- Job: close a round padlock from behind, guide the plate that moves its shackle, and stop its cam.
- Datum: disc centre, y toward the notch, z = 0 on the joint, the back toward −z. Sizes in mm.
- The front half is 71 across, with a notch 18.8 wide at its foot.
- Shackle: 11.1 rod on a 25.5 radius, half in this piece, from −25° to 121° when shut.
- Moving plate: radii 18.4 to 29.5, z from −5.05 to −7.33, sweeping 60° clockwise, seen from the front, as the lock opens. Part of it is only 24.5 in radius, to pass the lever pivot.
- Rotor journal: 8.65, at (0, −13).
- Cam: underside at z = −4.72, horn sweeping a 13.9 radius. It stops both ways on a round nose of radius 1.5 at (0.6, −2.5).
- Lowest lever: underside at z = −2.45, needs support.
- Dowels of 3.00 at (−10.6, −25.1) and (13.0, −2.6). Soft 3 mm studs from the front at (±12.4, 5.4) and (−5.1, −28.9).
- Loads: 500 N of shackle pull; 1,040 N from the rotor journal when the shackle is pushed.
- At most 11 thick; 2,000 a year; indoors.

Most of this piece is pockets at different depths, so I cast it in brass by lost wax and machine the joint, channel, cam seat and holes. The outside gets a simple chased border.

The plate's track runs from 18.2 to 29.7 mm radius and is 7.5 mm deep. That gives the plate about 0.2 mm all round and leaves a 2.0 mm floor, or 1.45 mm under the border's groove. The track narrows to 24.7 mm beside the lever pivot, so the dowel there stands in solid brass.

Two ledges rise to z = −2.6 under the levers. A raised seat carries the cam, and a 3 mm wide lug stops it both ways.

The studs pass through 3.2 mm holes with 4.6 mm countersinks, where they are peened flush. The lowest one has a boss only 5.4 mm across. I mill it back so that the cam's horn passes at 0.3 mm, which leaves 0.85 mm of wall beside the hole. That is the weak spot. The wall between the journal's hole and the track is as thin, 0.83 mm, but the 1,040 N pushes away from it.

CAD program (build123d, mm):

```python
"""Back. The carrier is the moving plate, and the rivets are the studs.

The carrier's pin runs in the cam's slot, and its stump meets the levers. The strip is a lever's spring, which bears on the right dowel.
"""

from functools import cache
from math import asin, atan2, cos, degrees, radians, sin
from build123d import *

def polar(r, angle):
    return Vector(r * cos(radians(angle)), r * sin(radians(angle)))


def heading(way):
    return degrees(atan2(way.Y, way.X))


BODY_R, FACE_R, EDGE_R = 35.5, 32.2, 0.6
HALF_T = 9.5  # thickness
BEAD_R, BEAD_H = 34.3, 2  # foot and height of the bead on each half
NOTCH_R, NOTCH_Y, HORN_X, HORN_Y, HORN_END = 9.4, 11.7, 10.1, 31.5, (12.8, 33.2)  # each horn's tip is rounded as far as HORN_END
ROTOR_AT = Vector(0, -13)
BEAD_NICKS, BEAD_PITCH = 133, 2.4
LEAF_ROWS, LEAVES, LEAF_PITCH = ((6.4, 32.55), (3.6, 33.3)), 56, 5.6  # rows: height of the floor, radius of the tip
LINE = 0.3
GROOVE = 0.55
GOUGE_R = 4
BORDER, HATCH, RIM_PITCH, CORNER_A = 3.2, 2.2, 2.5, 63
BORDER_R = FACE_R - BORDER - GROOVE / 2
RIM_MARKS = 61
NOTCH_MARKS = 30
BAR_D = 11.112
SHACKLE_R = 25.5
SHACKLE_PLAY = 0.25
TIP_A, TAIL_A, THROW = 121, -25, 60  # both ends lie inside the body
CHANNEL_R = BAR_D / 2 + SHACKLE_PLAY
CHANNEL_A = (TAIL_A - THROW + 2, TIP_A - 2)
SHEET, PLATE, PLAY, TRACK_PLAY, OVERRUN = 1.52, 2.28, 0.3, 0.2, 0.7  # brass and steel sheet; OVERRUN: room beyond the locked position
CHAMBER_R = 31
REAR_H = 5
BLOCK_Y = 0.9
WALL = 2.6
GUIDE_R, TRACK_R, TRACK_H = 18.2, 29.7, 7.5  # the carrier's track in the back
BAND_R, WAIST_A, WAIST_SLANT = 24.5, (-130, -42), 20  # the carrier is narrow where it passes the pivot and the lowest rivet
SEAT_Y = 12.5
TONGUE_X = 20
STUMP_A = 203
PAD_W = 3.4
STUMP_R = GUIDE_R + TRACK_PLAY + PLATE / 2
PIN_A = -54
TENON_D = 2
EDGE_DISTANCE = 1.5  # from a rivet's centre to the nearest edge, in diameters
PIN_R = GUIDE_R + TRACK_PLAY + EDGE_DISTANCE * TENON_D
PIN_SHUT, PIN_OPEN = (polar(PIN_R, a) - ROTOR_AT for a in (PIN_A, PIN_A - THROW))  # from the rotor; when open, the pin is still in the cam's slot
KEY_TURN = 190
SLOT_A = heading(PIN_OPEN) + KEY_TURN
CAM_R = 13.9
CAM_HORN = 5.2
CAM_TOP = -3.2
CAM_SEAT, CAM_SEAT_R = CAM_TOP - SHEET, 5.8
HORN_WAY_R = CAM_R + PLAY  # the room that the cam's horn sweeps
STOP_AT, STOP_R = 10.5, 1.5  # the lug that stops the cam both ways
STOP_A = degrees(asin((CAM_HORN + STOP_R) / STOP_AT))
SHOULDER_Z = -2.6
JOURNAL_HOLE = 8.73
ARM, LEVER_A = 19, STUMP_A - 90  # from the pivot to the stump, along the stump's way
PIVOT = polar(STUMP_R, STUMP_A) - polar(ARM, LEVER_A)
LEVER_AT = Location(PIVOT, LEVER_A)
LEDGE_R, LEDGES = 3, [polar(32, -108), Vector(-12, -0.6)]
SLIT_AT = Location((19, -11.4), -125)
STRIP_T = 0.3
STRIP_ROOT = 1.5
STRIP_R = 3
STRIP_A = 10
STRIP_L = 24
STRIP_ARM = Pos(STRIP_ROOT, STRIP_R) * Rot(0, 0, STRIP_A) * Pos(0, -STRIP_R)  # where the bend ends
STRIP_FOOT = STRIP_ARM * Pos(STRIP_L - 5.5, STRIP_T / 2)
DOWEL_D = 3
DOWEL_SLIP = 3.03
DOWEL_DEEP = 8.1
DOWELS = [PIVOT, (LEVER_AT * SLIT_AT * STRIP_FOOT * Pos(0, DOWEL_D / 2)).position]
STUD_D = 3
STUD_HOLE = 3.2
STUD_HEAD = 4.6
STUD_X, STUD_Y, BOSS_R = 12.4, BLOCK_Y + EDGE_DISTANCE * STUD_D, 2.7
STUDS = [Vector(-STUD_X, STUD_Y), Vector(STUD_X, STUD_Y), polar(29.3, -100)]  # two in the solid beside the notch, one in a boss on the rim


def along(curve, count, start=0.0, end=1.0):
    """Evenly spaced places on a curve, x pointing to its left."""
    steps = [start + (end - start) * k / (count - 1) for k in range(count)]
    return [Location(curve @ t, heading(curve % t) + 90) for t in steps]


def vee(width, r=0):
    """The section that a chisel cuts into the plane z = 0, at x = r."""
    return Plane.XZ * Pos(r, 0) * Polygon((-0.7 * width, 0.4 * width), (0, -width), (0.7 * width, 0.4 * width), align=None, mode=Mode.PRIVATE)


def punch(r, width=LINE, arc=360):
    """A V-groove round the origin, symmetric about y."""
    return Rot(0, 0, 90 - arc / 2) * revolve(vee(width, r), Axis.Z, arc)


def mark(length, r=GOUGE_R):
    """The short curved cut of a gouge, along x."""
    return Pos(0, -r) * punch(r, LINE, degrees(length / r))


def groove(line):
    return sweep(along(line, 2)[0] * vee(GROOVE), line)


def notch_edge(inset):
    """The right side of the notch, so far into the face."""
    centre, r = Vector(0, NOTCH_Y), NOTCH_R + inset
    bottom = Edge.make_three_point_arc(*[centre + polar(r, a) for a in (-90, -45, 0)])
    return Wire([bottom, Edge.make_line((r, NOTCH_Y), (HORN_X + inset, HORN_Y))])


def both_sides(cuts):
    return cuts + [cut.mirror(Plane.YZ) for cut in cuts]


@cache
def border():
    """The cuts of the hatched border and of the groove inside it."""
    corner = polar(BORDER_R, CORNER_A)
    hatch, short = Rot(0, 0, 180) * mark(HATCH), mark(HATCH - 0.3)
    cuts = [place * hatch for place in PolarLocations(FACE_R - 1.8, RIM_MARKS, RIM_PITCH / 2 - 90, RIM_PITCH * RIM_MARKS)]
    cuts += [place * short for place in along(notch_edge(1.65), NOTCH_MARKS, 0.015, 0.87)]
    return both_sides(cuts + [groove(Edge.make_line((NOTCH_R + BORDER, NOTCH_Y), corner))]) + [
        Rot(0, 0, 180) * punch(BORDER_R, GROOVE, 180 + 2 * CORNER_A),
        Pos(0, NOTCH_Y) * Rot(0, 0, 180) * punch(NOTCH_R + BORDER, GROOVE - 0.05, 184)]


@cache
def chamber():
    """The room for the works. Its end wall stops the open carrier"""
    with BuildSketch() as room:
        Circle(CHAMBER_R)
        with BuildSketch(mode=Mode.SUBTRACT):
            Circle(GUIDE_R)
            Rectangle(BODY_R, BODY_R, align=Align.MIN)
            with Locations((0, BLOCK_Y)):
                Rectangle(2 * BODY_R, BODY_R, align=(Align.CENTER, Align.MAX), mode=Mode.SUBTRACT)
            with Locations(Rot(0, 0, STUMP_A - THROW) * Pos(0, -PAD_W)):
                Rectangle(BODY_R, BODY_R, align=(Align.MIN, Align.MAX))
            with Locations((0, NOTCH_Y)):
                Circle(NOTCH_R + WALL)
            with Locations(STUDS[-1]):
                Circle(BOSS_R)
        fillet(room.vertices(), 0.8)
    return room.sketch


def waist(r, start, end):
    """All that lies outside the radius r between two angles, with slanting ends."""
    with BuildSketch() as area:
        Polygon((0, 0), polar(r, start), polar(BODY_R, start - WAIST_SLANT), polar(2 * BODY_R, (start + end) / 2), polar(BODY_R, end + WAIST_SLANT), polar(r, end), align=None)
        Circle(r, mode=Mode.SUBTRACT)
    return area.sketch


def half_body(depth, stock):
    """What both halves share: rim, notch, chamber and channel. Stock is left on the joint and in the channel."""
    with BuildPart() as body:
        with BuildSketch(Plane.XZ) as section:
            with BuildLine():
                Polyline((FACE_R, HALF_T), (0, HALF_T), (0, -stock), (BODY_R, -stock), (BODY_R, BEAD_H - 1.2))
                RadiusArc((BODY_R, BEAD_H - 1.2), (BEAD_R, BEAD_H), -1.2)
                Line((BEAD_R, BEAD_H), (FACE_R, HALF_T))
            make_face()
        revolve(axis=Axis.Z)
        with BuildSketch() as notch:
            side = notch_edge(0)
            with BuildLine():
                add(side)
                TangentArc(side @ 1, HORN_END, tangent=side % 1)
                Polyline(HORN_END, (HORN_END[0], BODY_R + 1), (0, BODY_R + 1), side @ 0)
            make_face()
            mirror(about=Plane.YZ)
        extrude(amount=HALF_T, both=True, mode=Mode.SUBTRACT)
        fillet(body.faces().sort_by(Axis.Z)[-1].edges(), EDGE_R)
        with BuildSketch(Plane.XY.offset(-stock)):
            add(chamber())
        extrude(amount=depth + stock, mode=Mode.SUBTRACT)
        with BuildSketch(Plane.XZ.rotated((0, 0, CHANNEL_A[0]))):
            with Locations((SHACKLE_R, -stock)):
                Circle(CHANNEL_R - stock)
        revolve(axis=Axis.Z, revolution_arc=CHANNEL_A[1] - CHANNEL_A[0], mode=Mode.SUBTRACT)
        for end in CHANNEL_A:
            with Locations(Rot(0, 0, end) * Pos(SHACKLE_R, 0, -stock) * Rot(90, 0, 0)):
                Sphere(CHANNEL_R - stock, mode=Mode.SUBTRACT)
    return body.part


def chasing(pattern):
    """All that is cut into the outside of a half: the face's pattern, nicks in the bead, and two rows of leaves round the rim."""
    def round_rim(cut, r, count, pitch):
        return [place * cut for place in PolarLocations(r, count, -90 - pitch * (count - 1) / 2, pitch * count)]

    nick = Pos(0, 0, BEAD_H - 1.2) * Rot(0, -35, 0) * extrude(Polygon((-0.2, 0), (0.4, -0.4), (0.4, 0.4), align=None), 1.8, both=True)
    cuts = round_rim(nick, BODY_R - 0.05, BEAD_NICKS, BEAD_PITCH)
    for row, (z, r) in enumerate(LEAF_ROWS):  # open toward the face
        leaf = Pos(0, 0, z) * extrude(Polygon((0, 0), (0.8, -1.6), (0.8, 1.6), align=None), HALF_T)
        cuts += round_rim(leaf, r, LEAVES - row, LEAF_PITCH)
    return cuts + [Pos(0, 0, HALF_T) * cut for cut in pattern]


stock = 0

with BuildPart() as back:
    add(half_body(REAR_H, stock).mirror(Plane.XY))
    with BuildSketch(Plane.XY.offset(stock)):  # the carrier's track
        add(chamber())
        with Locations((TONGUE_X - PLAY, 0)):
            Rectangle(BODY_R, SEAT_Y + OVERRUN, align=Align.MIN)
        Circle(TRACK_R, mode=Mode.INTERSECT)
        Circle(GUIDE_R, mode=Mode.SUBTRACT)
        add(waist(BAND_R + TRACK_PLAY, WAIST_A[0] + 3, WAIST_A[1] - THROW - 2), mode=Mode.SUBTRACT)
    extrude(amount=-TRACK_H - stock, mode=Mode.SUBTRACT)
    with BuildSketch(Plane.XY.offset(-REAR_H)):  # two ledges behind the levers, and the cam's stop
        with Locations(*LEDGES):
            Circle(LEDGE_R)
        with Locations(ROTOR_AT + polar(STOP_AT, SLOT_A + STOP_A) + (0, STOP_R)):
            SlotCenterToCenter(2 * STOP_R, 2 * STOP_R, 90)
        Circle(CHAMBER_R + 1, mode=Mode.INTERSECT)
    extrude(amount=REAR_H + SHOULDER_Z)
    with BuildSketch(Plane.XY.offset(-REAR_H)):  # the cam's seat
        with Locations(ROTOR_AT):
            Circle(CAM_SEAT_R)
        Circle(GUIDE_R, mode=Mode.INTERSECT)
    extrude(amount=REAR_H + CAM_SEAT + stock)
    if not stock:
        with Locations(ROTOR_AT):
            Cylinder(JOURNAL_HOLE / 2, 2 * HALF_T, mode=Mode.SUBTRACT)
        with BuildSketch():  # the lowest rivet's boss is milled back where the cam's horn passes
            with Locations(ROTOR_AT):
                Circle(HORN_WAY_R)
            with Locations(STUDS[-1]):
                Circle(BOSS_R + PLAY, mode=Mode.INTERSECT)
        extrude(amount=-REAR_H, mode=Mode.SUBTRACT)
        with Locations(*DOWELS):
            Cylinder(DOWEL_SLIP / 2, 2 * DOWEL_DEEP, mode=Mode.SUBTRACT)
        with Locations(*[Location(p + (0, 0, -HALF_T), (180, 0, 0)) for p in STUDS]):
            CounterSinkHole(STUD_HOLE / 2, STUD_HEAD / 2, HALF_T, 90)
marks = [Rot(0, 180, 0) * cut for cut in chasing(border())]

result = back.part - [cut for cut in marks if (cut.center() - STUDS[-1] + (0, 0, HALF_T)).length > BOSS_R]
```
